Dusty air rises from a brush deck that moves up and down, and has to reach a fixed hose above. The deck carries an upright steel pipe, 25 mm outside. Taking the top face of the robot's base plate as zero, the pipe's upper end moves between -3 and +37 mm. The plate is 4.76 mm thick, with a 31.6 mm hole for the pipe and M4 threads 21 mm to either side. A flexible hose of 25 mm bore comes down from above, and a foam wiping ring, 31 mm outside, is bonded on underneath. Vacuum is up to 16 kPa; the pipe may sit a little off centre. Needed: 3,000 a year.

A telescopic joint takes the 40 mm of travel without flexing a hose millions of times. The fixed half is one ABS moulding: barrel below, hose nipple above, flange between.

The barrel's bore tapers from 27.2 to 26.4 mm. Round a 25 mm pipe that leaves at least 0.7 mm all round for misalignment, and the wiping ring does the sealing. The wide bore ends 38 mm above the plate, 1 mm beyond the pipe's highest point. There it narrows to about 22 mm, near the pipe's own bore.

The nipple is 26.6 mm across and 20 long, so a 25 mm hose stretches on. The barrel drops 6 mm below the flange, which centres it in the plate and brings the ring just clear of the underside. The bore only widens downward, so one core pin forms all of it, and the outside parts under the flange.

CAD program (CadQuery, mm):

```python
"""Dry socket, upright as fitted. z = 0 is the barrel's foot, 6 below the top face of the base plate."""

import math
import cadquery as cq

WALL = 3
CLEAR_M4 = 4.5
SIDES = (1, -1)  # left, right
NIPPLE_D = 26.6  # stretches a hose of 25 bore
SOCKET_EAR = 21
DRY_FLANGE = 6

flange = DRY_FLANGE

barrel = (
    cq.Workplane("XZ")
    .polyline([
        (13.6, 0),
        (15.6 - flange * math.tan(math.radians(0.6)), 0),
        (15.6, flange),
        (15.2, 46),
        (NIPPLE_D / 2, 50),
        (NIPPLE_D / 2 - 0.2, 70),
        (10.9, 70),
        (11.2, 47),
        (13.2, 44),
    ])
    .close()
    .revolve(360, (0, 0), (0, 1))
)

ears = (
    cq.Workplane("XY", origin=(0, 0, flange))
    .polyline([
        (5, 15.9),
        (SOCKET_EAR + 5.5, 5),
        (SOCKET_EAR + 5.5, -5),
        (5, -15.9),
        (-5, -15.9),
        (-SOCKET_EAR - 5.5, -5),
        (-SOCKET_EAR - 5.5, 5),
        (-5, 15.9),
    ])
    .close()
    .extrude(WALL)
    .edges("|Z")
    .fillet(4)
    .faces(">Z")
    .workplane(origin=(0, 0, 0))
    .hole(29)
    .pushPoints([(s * SOCKET_EAR, 0) for s in SIDES])
    .hole(CLEAR_M4)
)

result = barrel.union(ears)
```
